A delivery robot's battery slides in from behind between two posts, and this part keeps it from sliding out again. The posts' rear faces are the datum: each has an M6 thread, 254 mm apart and level with each other. The pack is 220 mm wide, stands 54 mm out behind those faces, and has a foam pad on its back, 90 x 18 mm and 10 mm thick, which should be squeezed to 7. A cable loop leaves 14 mm behind the pack. The pack weighs 5.4 kg; a hard stop in reverse on a ramp pushes it out with about 13 N. A technician must be able to take the part off with one hand tool. 1,000 a year.

The pack has to be held across its back and released by two screws, so a hat-shaped strip that spans it and stands on both posts does the whole job. It is laser cut from 3 mm mild steel, bent four times and zinc plated.

The inside is 222 mm wide, 1 mm clear on each side of the pack, and 61 mm deep: the pack's 54 plus the 7 that the foam should keep. The outside then stands 10 mm behind the pack, within the 14 allowed. A width of 20 mm covers the 18 mm pad. The feet end 10 mm beyond the centres of their 6.6 mm holes.

Strength doesn't set the section. Even as a simple beam, 13 N in the middle of 225 mm gives 0.73 N m, or 24 MPa in a 20 x 3 strip, which leaves ample room for the foam's own push.

CAD program (CadQuery, mm):

```python
"""Battery strap. Its z = 0 lies on the posts' rear faces; z points to the robot's rear, and y up. Y and Z in the constants' names are the robot's own, with Z up."""

import cadquery as cq

LIDAR_PLATE_Z = 200
PILLAR = (20, 30)  # flat bar of the battery posts
REAR_CASTORS = [(110, 130), (-110, 130)]
CASTOR_H = 100
BEAM_T = 6  # the plates that the castors hang from
BEAM_TOP = CASTOR_H + BEAM_T
BATTERY, BATTERY_Y = (220, 150, 85), 119  # with its strap off it slides out backward
BATTERY_POSTS = [(side * (BATTERY[0] / 2 + 2 + PILLAR[1] / 2), REAR_CASTORS[0][1]) for side in (1, -1)]  # they stand on the rear castors
MAT = (216, 146, 2)
BATTERY_Z = BEAM_TOP + MAT[2]
PAD_FITTED = LIDAR_PLATE_Z - BATTERY_Z - BATTERY[2]
STRAP_T = 3
STRAP_W = 20
STRAP_SPAN = 222
STRAP_L = 274
STRAP_Y = BATTERY_POSTS[0][1] + PILLAR[0] / 2
STRAP_H = BATTERY_Y + BATTERY[1] / 2 + PAD_FITTED - STRAP_Y
CLEAR = {3: 3.4, 4: 4.5, 5: 5.5, 6: 6.6}  # ISO 273


def hat_section(length, span, height, t):
    """Sharp-cornered outline of a hat section that stands on z = 0; span and height are clear sizes."""
    end, inside, outside = length / 2, span / 2, span / 2 + t
    right = [(inside, height), (inside, 0), (end, 0), (end, t), (outside, t), (outside, height + t)]
    return right + [(-x, z) for x, z in reversed(right)]


STRAP_FEET = [(x, 0) for x, _ in BATTERY_POSTS]

strap = (
    cq.Workplane("XZ")
    .polyline(hat_section(STRAP_L, STRAP_SPAN, STRAP_H, STRAP_T))
    .close()
    .extrude(STRAP_W / 2, both=True)
)

# inside of the bends, then outside
strap = (
    strap.edges("|Y exc (<X or >X)")
    .filter(lambda e: STRAP_T / 2 < e.Center().z < STRAP_H + STRAP_T / 2)
    .fillet(STRAP_T)
)
strap = strap.edges("(|Y and (<Z or >Z)) exc (<X or >X)").fillet(2 * STRAP_T)

holes = cq.Workplane("XY").pushPoints(STRAP_FEET).circle(CLEAR[6] / 2).extrude(STRAP_T)

result = strap.cut(holes)
```
